Each machine has two control cabinets of the same size, and each needs a panel inside that is wired on the bench and then put in from the front. That makes 40 panels a year.

Heights are from the cabinet's underside, widths from its middle. The front opening is 560 mm wide; inside, the cabinet is 696 mm high. Four M6 studs stand at ±230 mm, 60 and 640 mm up, and hold the panel 15 mm off the back.

Both panels carry two 480 mm mounting rails at 250 and 500 mm, with M5 screws at ±232 mm. One also carries a relay board on M3 standoffs, 90 × 60 mm apart, centred 150 mm right and 375 mm up. An M5 earth screw is wanted 120 mm up: at 152 mm right in one cabinet, at 2 mm in the other. The heavier set of devices weighs 3.5 kg.

The panel has to pass the opening in one piece, so it is 556 mm wide, 2 mm less on each side. It runs from 35 to 665 mm in height, which leaves room for cables above and below.

Galvanised DX51D sheet needs no paint, so the earth screw and the rails touch bare metal. At 3.04 mm it is stiff enough for 3.5 kg and takes M3 threads one diameter deep. For M5 that is short, but the 15 mm behind the panel leaves room for nuts. The six M5 holes are 5.5 mm, so that the screws pass freely; 5 mm would leave them no play.

The two cabinets differ only in the board and the earth point. Six more small holes cost almost nothing on the laser, so one panel has them all and fits either cabinet. The four stud holes are 7.6 mm, wide enough to drop a wired panel onto all studs at once.

CAD program (CadQuery, mm):

```python
"""Mounting plate."""

import cadquery as cq

T3 = 3.04
CLEAR = {3: 3.4, 4: 4.5, 5: 5.5, 6: 6.6, 8: 9, 10: 11, 12: 13.5}  # ISO 273 medium
PANEL_STUDS = [(x, z) for x in (-230, 230) for z in (60, 640)]
PANEL_W = 556
PANEL_Z = (35, 665)
DIN_Z = (250, 500)
DIN_SCREW = 232
BOARD_AT = (150, 375)
BOARD_HOLES = (90, 60)
EARTH_AT = {"control": (152, 120), "power": (2, 120)}


def grid(wide, high):
    return [(x * wide / 2, y * high / 2) for x in (-1, 1) for y in (-1, 1)]


def board_holes():
    return [(BOARD_AT[0] + x, BOARD_AT[1] + z) for x, z in grid(*BOARD_HOLES)]


plate = (
    cq.Workplane("XY")
    .box(PANEL_W, PANEL_Z[1] - PANEL_Z[0], T3, centered=(True, False, False))
    .translate((0, PANEL_Z[0], 0))
    .edges("|Z")
    .fillet(4)
    .faces(">Z")
    .workplane(origin=(0, 0, 0))
    .pushPoints(PANEL_STUDS)
    .hole(CLEAR[6] + 1)
    .pushPoints([(x, z) for x in (-DIN_SCREW, DIN_SCREW) for z in DIN_Z] + list(EARTH_AT.values()))
    .hole(CLEAR[5])  # nuts behind
    .pushPoints(board_holes())
    .hole(3)
)

result = plate
```
